On each side of the robot's turret, motor cables climb an upright face, about 1.6 m above the floor, where a passing load could catch them. We need a guard over them, 600 a year, and the same part should fit both sides.

The datum is the centre of four M6 threaded spacers, 10 mm across flats and 35 high, at ±54 across and ±55 up. They stand on two upright lands, each 42 wide and 150 tall, centred 54 to either side. The cables run upward between the spacers and must be able to enter below and leave above. A bundle up to 18 mm thick has to be held 66 mm above the centre and 38 to one side. Seen from outside, that is the left on one side of the machine and the right on the other.

A U of 2 mm DC01 sheet, laser-cut and folded twice, gives a stiff cover that is open above and below for the cables. Its web lies on the four spacers, with 6.6 mm holes for their screws.

Inside it is 136 wide. The spacers' outer flats reach 59 mm from the centre and the legs stand at 68, so there is room for the bends. The legs are 37 mm high over all, which is spacer plus sheet, so they come down to the lands and close the sides. At 146 tall the guard stays within the lands' 150.

The bundle is held by a cable tie through a pair of 5 mm holes, 16 apart. There is a pair on each side of the centre, 38 out and 66 up. Each guard uses only one pair, and the second lets one part serve both sides of the machine. It is painted against rust.

CAD program (CadQuery, mm):

```python
"""Cable guard. Its web's outer face is on z = 0, centred between the four spacers; x points up, y across, and the legs run along +z to the lands."""

import cadquery as cq

SIDES = (-1, 1)
CLEAR = {6: 6.6}


def four(x, y):
    return [(i * x, j * y) for i in SIDES for j in SIDES]


GUARD_SCREWS = four(54, 55)
SHEET_T, BEND_RATIO = 2, 1.5
BEND_R = BEND_RATIO * SHEET_T

GUARD_SPACER = 35
GUARD_H = GUARD_SPACER + SHEET_T
GUARD_TIE = (38, 66)  # a cable tie goes through a pair of holes

width, height = 136, 146  # width is inside the legs

inside = (
    cq.Workplane("XY", origin=(0, 0, SHEET_T))
    .box(height, width, GUARD_SPACER, centered=(True, True, False))
    .edges("|X and <Z")
    .fillet(BEND_R)
)

result = (
    cq.Workplane("XY")
    .box(height, width + 2 * SHEET_T, GUARD_H, centered=(True, True, False))
    .edges("|X and <Z")
    .fillet(BEND_R + SHEET_T)
    .cut(inside)
    .edges("|Y and >Z")
    .fillet(6)
    .copyWorkplane(cq.Workplane("XY", origin=(0, 0, SHEET_T)))
    .pushPoints([(v, u) for u, v in GUARD_SCREWS])
    .hole(CLEAR[6])
    .copyWorkplane(cq.Workplane("XY", origin=(0, 0, SHEET_T)))
    .pushPoints([(GUARD_TIE[1], u + v) for u, v in four(GUARD_TIE[0], 8)])
    .hole(5)
)
```
